The forearm of a robot has to be carried from the elbow drive, at a right angle to the drive's axis. Measure along that axis from the rim that faces the drive, z = 0, and angles round it from the forearm's side.

The drive's flange is 145 mm across and enters 5 mm deep. It offers eight M8 threads on a 68 circle, the first at 0°, and two 8 mm dowels on a 120 circle, at 90° and 270°. The drive's housing next to it is 172 mm across. Wires come out of a 22 mm hole in the middle and go on into the forearm.

The forearm's spigot is 100 mm in diameter and 15.5 long, at z = 82, with its shoulder 142 mm from the drive's axis. It has sixteen radial M5 threads 8 mm from the shoulder, the first at 11.25°, and a 6 mm pin toward +z. A rubber band, 34 mm wide, then goes round the elbow's end there, over screws and pin, against the dust. A cover of 112 mm, with three M4 screws on a 100 circle, closes the far end at z = 162.

Peak torque: 459 N m. Dusty hall. 120 a year.

The flange's screws lie in the middle of the part, so a key must reach them from behind. That makes the elbow a hollow barrel with a 90 mm open back, which the cover closes. A cored sand casting in A356 gives this shape without tooling that 120 a year can't repay.

Outside it tapers from 172 mm at the drive to 112 mm at the cover, with a 4.5 mm wall. The floor is 14 mm thick, spot-faced to 12 under the M8 heads.

The two dowels carry the torque: 459 / 0.12 = 3.8 kN each. Their holes have 0.05 mm of play, so the elbow comes off by hand once the screws are out.

A 40 mm hole in the floor lets the wires turn toward the forearm. There the socket has a 7 mm wall for the countersunk M5 heads; in bending the worst screw sees 459 / (0.05 × 8) = 1,150 N. An open slot clocks the forearm's pin.

The model, in CadQuery:

```python
"""Elbow. Dowelled on the elbow drive's flange, and bolted to it through its open back; it carries the forearm."""

import cadquery as cq

LEAD = 0.5  # lead-in chamfer
STOCK = 2.5  # a side, on the castings' machined faces
PITCH = {2.5: 0.45, 3: 0.5, 4: 0.7, 5: 0.8, 6: 1, 8: 1.25, 10: 1.5, 12: 1.75, 16: 2}
CLEAR = {2.5: 2.9, 3: 3.4, 4: 4.5, 5: 5.5, 6: 6.6, 8: 9, 10: 11, 12: 13.5, 16: 16.5}
CAP_HEAD = {2.5: 4.5, 3: 5.5, 4: 7, 5: 8.5, 6: 10, 8: 13, 10: 16}
SUNK_HEAD = 2.24  # ISO 10642, times the thread
PIN_PLAY = 0.05  # a dowel is pressed into one piece, and has this play in the other

OUT_SCREWS = 8
POST_ANGLES = (60, 180, 300)
CAP_SCREW_L = 10
CAP_FLOOR = 4
DRIVE_D = 172
FLANGE_D = 145  # the output flange, on which the seal runs

# The mouth of a branch: a bore for the next piece's spigot. A close ring of countersunk screws holds it, and their cones take the shear without play.
# One pin in the spigot slides into an open slot and clocks it, so that any joint fits any arm, and comes off once the screws are out.
SOCKET_D, SOCKET_BORE, SOCKET_DEPTH, SOCKET_SCREW, SOCKET_COUNT = 114, 100, 16, 5, 16
SOCKET_SINK = 0.5
CLOCK_PIN = 6
SOCKET_SLOT = SOCKET_DEPTH / 2 + CLOCK_PIN / 2 + 0.5
ELBOW_SHAPE = ((DRIVE_D, 0), (168, 30), (154, 68), (130, 112), (112, 162))  # diameter, z
ELBOW_Z, ELBOW_L, ELBOW_BLEND, ELBOW_WALL = 82, 142, 10, 4.5
ELBOW_RECESS, ELBOW_FLOOR, ELBOW_MOUTH, ELBOW_PCD, ELBOW_SCREW, ELBOW_HOLE = 5, 17, 90, 68, (8, 25), 40
ELBOW_PIN, ELBOW_PIN_PCD, ELBOW_PIN_ANGLES = 8, 120, (90, 270)  # they clock the elbow on its drive, and take 3.8 kN each at the peak torque
COVER_PCD = 100
LENGTH = ELBOW_SHAPE[-1][1]


def turned(*corners, plane="XZ", z=0):
    """A round piece, from corners (diameter, place along the axis). Its axis is Z, or X with the plane ZX."""
    return (
        cq.Workplane(plane, origin=(0, 0, z))
        .polyline([(d / 2, along) for d, along in corners])
        .close()
        .revolve(360, (0, 0), (0, 1))
    )


def elbow_barrel(grow):
    """The elbow's barrel, grown on the radius."""
    return (
        cq.Workplane(cq.Plane(origin=(0, 0, 0), xDir=(-1, 0, 0), normal=(0, 1, 0)))
        .spline([(d / 2 + grow, z) for d, z in ELBOW_SHAPE], tangents=[(0, 1), (0, 1)])
        .lineTo(0, LENGTH)
        .lineTo(0, 0)
        .close()
        .revolve(360, (0, 0), (0, 1))
    )


def elbow_outside():
    branch = (
        cq.Workplane(cq.Plane(origin=(0, 0, ELBOW_Z), xDir=(0, 0, 1), normal=(1, 0, 0)))
        .circle(SOCKET_D / 2)
        .extrude(ELBOW_L)
    )
    # Rounds the seam where the branch meets its barrel.
    return (
        elbow_barrel(0)
        .union(branch)
        .edges()
        .filter(lambda e: e.geomType() == "BSPLINE" and e.BoundingBox().xmin > 0)
        .fillet(ELBOW_BLEND)
    )


def elbow_room(past=1.0):
    # The cored room of the branch narrows to the socket's stock.
    neck = ELBOW_L - SOCKET_DEPTH - 6
    wide, narrow = SOCKET_D - 2 * (ELBOW_WALL + 1), SOCKET_BORE - 2 * STOCK
    branch = turned(
        (0, 0), (wide, 0), (wide, neck - 12), (narrow, neck), (narrow, ELBOW_L + past), (0, ELBOW_L + past),
        plane="ZX", z=ELBOW_Z,
    )
    floor = turned((0, -1), (200, -1), (200, ELBOW_FLOOR + 25), (148, ELBOW_FLOOR + 2), (0, ELBOW_FLOOR + 2))
    rim = turned((ELBOW_MOUTH, LENGTH + 1), (ELBOW_MOUTH, LENGTH - 16), (140, LENGTH - 40), (140, LENGTH + 1))
    openings = turned(
        (0, -past), (ELBOW_HOLE, -past), (ELBOW_HOLE, LENGTH - 20),
        (ELBOW_MOUTH, LENGTH - 20), (ELBOW_MOUTH, LENGTH + past), (0, LENGTH + past),
    )
    return (
        elbow_barrel(-ELBOW_WALL)
        .cut(floor)
        .edges()
        .filter(lambda e: ELBOW_FLOOR + 6 <= e.Center().z <= ELBOW_FLOOR + 25)
        .fillet(4)
        .cut(rim)
        .union(openings)
        .union(branch)
    )


casting = elbow_outside().cut(elbow_room())
casting = casting.cut(
    turned((0, 0), (FLANGE_D + 2 * LEAD, 0), (FLANGE_D, LEAD), (FLANGE_D, ELBOW_RECESS), (0, ELBOW_RECESS))
)

# screws and pins of the drive's flange
screw = ELBOW_SCREW[0]
casting = (
    casting.copyWorkplane(cq.Workplane("XY", origin=(0, 0, ELBOW_FLOOR + 2)))
    .polarArray(ELBOW_PCD / 2, 0, 360, OUT_SCREWS)
    .cboreHole(CLEAR[screw], CAP_HEAD[screw] + 1, 2, ELBOW_FLOOR)
)
casting = (
    casting.copyWorkplane(cq.Workplane("XY"))
    .polarArray(ELBOW_PIN_PCD / 2, ELBOW_PIN_ANGLES[0], 360, len(ELBOW_PIN_ANGLES))
    .circle((ELBOW_PIN + PIN_PLAY) / 2)
    .cutBlind(ELBOW_FLOOR + 3)
)

# blind threads for the cover's screws, with the tap drill's hole and point under them
core, depth = round(4 - PITCH[4], 1), CAP_SCREW_L - CAP_FLOOR + 2 * PITCH[4]
bottom = depth + 3 * PITCH[4]
thread = turned(
    (0, 0), (4, 0), (4, -depth), (core, -depth), (core, -bottom), (0, -bottom - 0.3 * core)
).val()
casting = (
    casting.copyWorkplane(cq.Workplane("XY", origin=(0, 0, LENGTH)))
    .polarArray(COVER_PCD / 2, POST_ANGLES[0], 360, len(POST_ANGLES))
    .cutEach(lambda loc: thread.moved(loc), True)
)

# socket
casting = casting.cut(
    turned(
        (0, ELBOW_L - SOCKET_DEPTH), (SOCKET_BORE, ELBOW_L - SOCKET_DEPTH), (SOCKET_BORE, ELBOW_L - LEAD),
        (SOCKET_BORE + 2 * LEAD, ELBOW_L), (0, ELBOW_L),
        plane="ZX", z=ELBOW_Z,
    )
)
mouth = SUNK_HEAD * SOCKET_SCREW + 2 * SOCKET_SINK
clear = CLEAR[SOCKET_SCREW]
through = (SOCKET_D - SOCKET_BORE) / 2 + 2
countersink = turned(
    (0, SOCKET_SINK), (mouth + 2 * SOCKET_SINK, SOCKET_SINK), (clear, -(mouth - clear) / 2), (clear, -through), (0, -through),
    plane="ZX",
).val()
screw_plane = cq.Plane(origin=(ELBOW_L - SOCKET_DEPTH / 2, 0, ELBOW_Z), xDir=(0, 0, 1), normal=(1, 0, 0))
casting = (
    casting.copyWorkplane(cq.Workplane(screw_plane))
    .polarArray(SOCKET_D / 2, 180 / SOCKET_COUNT, 360, SOCKET_COUNT)
    .cutEach(lambda loc: countersink.moved(loc), True)
)
casting = casting.cut(
    cq.Workplane("YZ", origin=(ELBOW_L, 0, ELBOW_Z + (SOCKET_D + SOCKET_BORE) / 4))
    .rect(CLOCK_PIN + PIN_PLAY, SOCKET_D - SOCKET_BORE)
    .extrude(-SOCKET_SLOT)
)

result = casting
```
